The end of a robot's pivot shaft needs a cap that holds a splined hub in place and keeps mud out of the spline.

The hub's end face is a ring, 35 mm inside and 44 outside, and stands 1 mm proud of the shaft's end. The shaft is 35 mm in diameter there, solid, and can take threads. Round the hub lies an arm with a 44 mm bore, whose outer face is 3.2 mm beyond the hub's. Up to 10 mm beyond the hub is free.

The cap should press the hub inward with about 10 kN. It carries none of the pivot's torque. It sits about level with the track's outer edge, so it gets knocked and wet. Forty a year; crews remove it with a hand key.

Because the shaft ends 1 mm short of the hub, a flat disc is all it takes: tightened to the shaft, it can only bear on the hub.

Six M4 screws on a 20 mm circle share the 10 kN, about 1.7 kN each. They pull more than 7 mm inside the ring that the disc presses on, so the disc is bent like a plate. That is why it is steel, S355, and 5 mm thick.

At 42 mm across it covers nearly the whole end ring and still enters the arm's 44 mm bore with 1 mm all round. It stands only 1.8 mm out of the arm, and low screw heads add about 2. Laser cutting gives the outline, the holes are drilled in a jig, and black paint keeps off rust. A bead of sealant under it closes the spline, with a dab under each screw head, since the screw holes lead into the gap behind the disc.

The model, in CadQuery:

```python
"""Shaft cap."""

import cadquery as cq

CAP_D, CAP_T, CAP_SCREW_R, CAP_SCREWS = 42, 5, 10, 6
CLEARANCE_D = 4.5  # ISO 273 medium hole for M4

result = (
    cq.Workplane("XY")
    .circle(CAP_D / 2)
    .extrude(CAP_T)
    .faces(">Z")
    .workplane()
    .polarArray(CAP_SCREW_R, 0, 360, CAP_SCREWS)
    .hole(CLEARANCE_D)
)
```
